This is the inner wall at the stacking end of a folding machine. It stands on the cabinet floor, is braced by the deck and holds the blade guides and the tray lift. Datum: centre line, floor's top face; the wall's outer face is the reference plane, and "in" is toward the cabinet.
- Floor: located at y ±170.
- Side rails: inner faces y ±330, M6 15.5 in, z 321 and 391; 0.5 mm a side for shims.
- Deck: underside z 419, M4 13.5 in, y ±105.
- Guide unit, on the inner face: M6 at y ±76, z 381. It drops in from above; its shaft ends stick out through the wall within |y| 60, above z 330.
- Lift shelf, outside: M6 at y ±85, z 350, pulling outward with 86 N in all.
- End cover supports: M5 at y ±275, z 384.
- Two M12 × 1 switches: y 60, z 33 and 295.
- Cable grommets, 14 mm holes: y −120 and 125, z 384.

Dry room; 150 a year.

The loads are small, but many neighbours take their position from this wall. One laser-cut blank of 2.5 mm S235 holds those positions, and it is welded to the floor and powder coated with it.

Both sides are bent inward by 25 mm to take the rails' nuts. Their faces stand at y ±329.5, which leaves the 0.5 mm for shims. Two tabs, each 209 mm long, are bent in under the deck, which braces the wall.

The guide unit comes from above with its shaft ends sticking out, so a round hole wouldn't let it in. The wall has an open notch instead, 132 mm wide, down to z 310.

Two windows of 125 × 300 mm take out 1.5 kg. They start at y ±175, so the middle stays whole where the lift shelf and the switches are fixed. Two tenons, 2 mm deep, place the wall in the floor for welding.

The part in build123d (millimetres):

```python
"""Stacker bulkhead.

z is measured from the ground: the floor's top face, the brief's datum, lies at z = 394.
The wall's outer face lies at x = -500.5, and "in" is +x.
"""

import math
from build123d import *

HALF_L = 547
DECK_Z, BOTTOM_Z = 815, 390
COVER_T, FRAME_T, DECK_T = 1.5, 2.5, 2  # sheet gauges
FLOOR_UNDER = BOTTOM_Z + COVER_T
FLOOR_Z = FLOOR_UNDER + FRAME_T
COVER_IN = HALF_L - COVER_T
STANDOFF_L = 45
BULK_OUT = COVER_IN - STANDOFF_L  # the two inner walls
BULK_IN = BULK_OUT - FRAME_T
BULK_TOP, BULK_NOTCH_Z, BULK_FLANGE = 804, 704, 25
TAB_YS, TAB_W = (88, 297), 22  # their tabs under the deck
TENON_Y = 170
TENON_W = 20
TENON_L = 2
WINDOW_Z, WINDOW_YS = (440, 740), {-1: (175, 300), 1: (80, 315)}  # their windows
RAIL_Y = 330
RAIL_SHIM = 0.5
FLANGE_Y = RAIL_Y - RAIL_SHIM
RAIL_BOLTS = [(x, z) for x in (-485, 485) for z in (715, 785)]
UNDER_DECK = DECK_Z - DECK_T
SLOT_Y = 66  # half width of the notch
TAB_SCREWS = [(x, y) for x in (-487, 487) for y in (-105, 105)]  # the deck braces the inner walls
COVER_SCREW_Y = 275
COVER_SCREW_Z = 778
PLATE_SCREW_Y = 76
PLATE_SCREW_Z = 775
LIFT_RANGE = (-145, 105)
LIFT_Z = FLOOR_Z - LIFT_RANGE[0]
SHELF_BOLT_Y = 85
SHELF_BOLT_Z = 744
BAR_Z = (30, 48)
SENSOR_Y = 60
SENSOR_D = 12
RUN_ON = 3
SENSOR_ZS = [LIFT_Z + LIFT_RANGE[0] + BAR_Z[0] + RUN_ON, LIFT_Z + LIFT_RANGE[1] + BAR_Z[1] - RUN_ON]
GROMMETS, GROMMET_HOLE = [(-120, 778), (125, 778)], 14
CLEAR = {2.5: 2.9, 3: 3.4, 4: 4.5, 5: 5.5, 6: 6.6, 8: 9}
CLINCH = {3: 4.2, 4: 5.4, 5: 6.4, 6: 8.7}  # holes for self-clinching nuts and standoffs
PX = (1, 0, 0)
UP = (0, 0, 1)
DOWN = (0, 0, -1)
STANDING = (Align.CENTER, Align.CENTER, Align.MIN)
CUT = Mode.SUBTRACT


def at(point, z=UP, x=None):
    return Plane(point, x_dir=x, z_dir=z).location


def across_x(x):
    """Sketch plane with (y, z) coordinates; extrudes toward +x."""
    return Plane.YZ.offset(x)


def across_y(y):
    """Sketch plane with (x, z) coordinates; extrudes toward -y."""
    return Plane.XZ.offset(-y)


def rounds(d, points, way, length, mode=Mode.ADD):
    with Locations(*[at(p, way) for p in points]):
        Cylinder(d / 2, length, align=STANDING, mode=mode)


def bore(d, points, way, depth):
    rounds(d, points, way, depth, CUT)


def outline(plane, points):
    """A closed sketch through (u, v) or (u, v, corner radius)."""
    corners, spots = [Vector(*p[:2]) for p in points], []
    for k, p in enumerate(points):
        a, b = (corners[k - 1] - corners[k]).normalized(), (corners[(k + 1) % len(points)] - corners[k]).normalized()
        r, half = p[2] if len(p) > 2 else 0, math.radians(a.get_angle(b)) / 2
        spots.append([corners[k] + w for w in (a * (r / math.tan(half)), (a + b).normalized() * (r / math.sin(half) - r), b * (r / math.tan(half)))])
    with BuildSketch(plane) as sketch:
        with BuildLine():
            for before, corner in zip(spots[-1:] + spots, spots):
                if (corner[0] - before[2]).length > 1e-6:
                    Line(before[2], corner[0])
                if (corner[2] - corner[0]).length > 1e-6:
                    ThreePointArc(*corner)
        make_face()
    return sketch.sketch


def slab(plane, points, amount, mode=Mode.ADD):
    extrude(outline(plane, points), amount, dir=plane.z_dir, mode=mode)


def rectangle(us, vs, r=0):
    return [(us[0], vs[0], r), (us[1], vs[0], r), (us[1], vs[1], r), (us[0], vs[1], r)]


def folded(points, t):
    """The section of a sheet whose outside runs through the points, with the metal on the left; bends have an inside radius of t, or the one given."""
    spots = [Vector(*p[:2]) for p in points]
    ways = [(b - a).normalized() for a, b in zip(spots, spots[1:])]
    outer, inner = [], []
    for k, p in enumerate(points):
        a, b = ways[max(k - 1, 0)], ways[min(k, len(ways) - 1)]
        left, turn = Vector(-a.Y - b.Y, a.X + b.X) * (t / (1 + a.dot(b))), a.cross(b).Z
        r = p[2] if len(p) > 2 else t
        outer.append((*p[:2], 0 if abs(turn) < 1e-9 else r + t * (turn > 0)))
        inner.append((p[0] + left.X, p[1] + left.Y, 0 if abs(turn) < 1e-9 else r + t * (turn < 0)))
    return outer + inner[::-1]


def flipped(points, side):
    return [(side * p[0], *p[1:]) for p in points]


def bulkhead(side):
    """What this wall (side -1) and the one at the machine's other end (side 1) share: flanges, tabs, tenons, the notch for the guide unit, two windows and the fixing holes."""
    lip = BULK_OUT - BULK_FLANGE
    slab(Plane.XY.offset(FLOOR_Z), flipped(folded([(lip, -FLANGE_Y), (BULK_OUT, -FLANGE_Y), (BULK_OUT, FLANGE_Y), (lip, FLANGE_Y)], FRAME_T), side), BULK_TOP - FLOOR_Z)
    tab = flipped(folded([(BULK_OUT, BULK_TOP), (BULK_OUT, UNDER_DECK), (BULK_OUT - TAB_W, UNDER_DECK)], FRAME_T), side)
    for y in (TAB_YS[1], -TAB_YS[0]):
        slab(across_y(y), tab, TAB_YS[1] - TAB_YS[0])
    face, inward = side * BULK_OUT, (-side, 0, 0)
    web = across_x(min(face, side * BULK_IN))
    slab(web, rectangle((-SLOT_Y, SLOT_Y), (BULK_NOTCH_Z, DECK_Z + 10), 5), FRAME_T, CUT)
    for s in (-1, 1):
        slab(web, flipped(rectangle(WINDOW_YS[side], WINDOW_Z, 5), s), FRAME_T, CUT)
        slab(web, flipped(rectangle((TENON_Y - TENON_W / 2, TENON_Y + TENON_W / 2), (FLOOR_Z - TENON_L, FLOOR_Z)), s), FRAME_T)
        bore(CLINCH[6], [(x, s * FLANGE_Y, z) for x, z in RAIL_BOLTS if x * side > 0], (0, -s, 0), FRAME_T)
    bore(CLINCH[4], [(x, y, UNDER_DECK) for x, y in TAB_SCREWS if x * side > 0], DOWN, FRAME_T)
    bore(CLINCH[5], [(face, s * COVER_SCREW_Y, COVER_SCREW_Z) for s in (-1, 1)], inward, FRAME_T)
    bore(CLEAR[6], [(face, s * PLATE_SCREW_Y, PLATE_SCREW_Z) for s in (-1, 1)], inward, FRAME_T)


with BuildPart() as wall:
    bulkhead(-1)
    bore(SENSOR_D, [(-BULK_OUT, SENSOR_Y, z) for z in SENSOR_ZS], PX, FRAME_T)
    bore(CLINCH[6], [(-BULK_OUT, s * SHELF_BOLT_Y, SHELF_BOLT_Z) for s in (-1, 1)], PX, FRAME_T)
    bore(GROMMET_HOLE, [(-BULK_OUT, y, z) for y, z in GROMMETS], PX, FRAME_T)

result = wall.part
```
